- Seals the joint between a spindle's connector box and the flat wall of its housing.
- The box is hollow from below: 47 x 15 mm with 3.5 mm corners. Round this opening its sole has a step, 2.5 mm wide and 1.2 mm deep, which takes the seal.
- Four M2.5 screws outside the step pull the box down until metal meets metal.
- Wires cross the opening; the seal mustn't creep far into it.
- Coolant mist, oil and grinding dust outside, a warm housing beneath.
- The joint is opened for repair only. 300 a year.

Because the metal faces meet, the step alone sets the squeeze. A 1.5 mm sheet in a 1.2 mm step is pressed by 20%, however hard the screws are tightened.

Rubber changes shape but hardly loses volume, so it needs room sideways. I make the band 2 mm wide, with 0.25 mm free on each side. Pressed, it widens to 2 x 1.5 / 1.2 = 2.5 mm, which just fills the step and stays clear of the wires.

That gives a frame 51.5 x 19.5 mm outside and 47.5 x 15.5 mm inside, with corners that follow the step. NBR stands oil and coolant. The frame is flat, so it is laser-cut from sheet; a moulding tool for 300 a year would buy nothing.

The part in CadQuery (millimetres):

```python
"""Box gasket."""

import cadquery as cq

ROOM_X = (4, 51)
ROOM_W = 15
ROOM_R = 3.5
GASKET_T = 1.5
GASKET_PLAY = 0.25
REBATE_W = 2.5


def room_block(x0, x1, margin=0):
    return (
        cq.Workplane("XY", origin=((x0 + x1) / 2, 0, 0))
        .rect(x1 - x0 + 2 * margin, ROOM_W + 2 * margin)
        .extrude(GASKET_T)
        .edges("|Z")
        .fillet(ROOM_R + margin)
    )


span = ROOM_X

result = room_block(*span, REBATE_W - GASKET_PLAY).cut(room_block(*span, GASKET_PLAY))
```
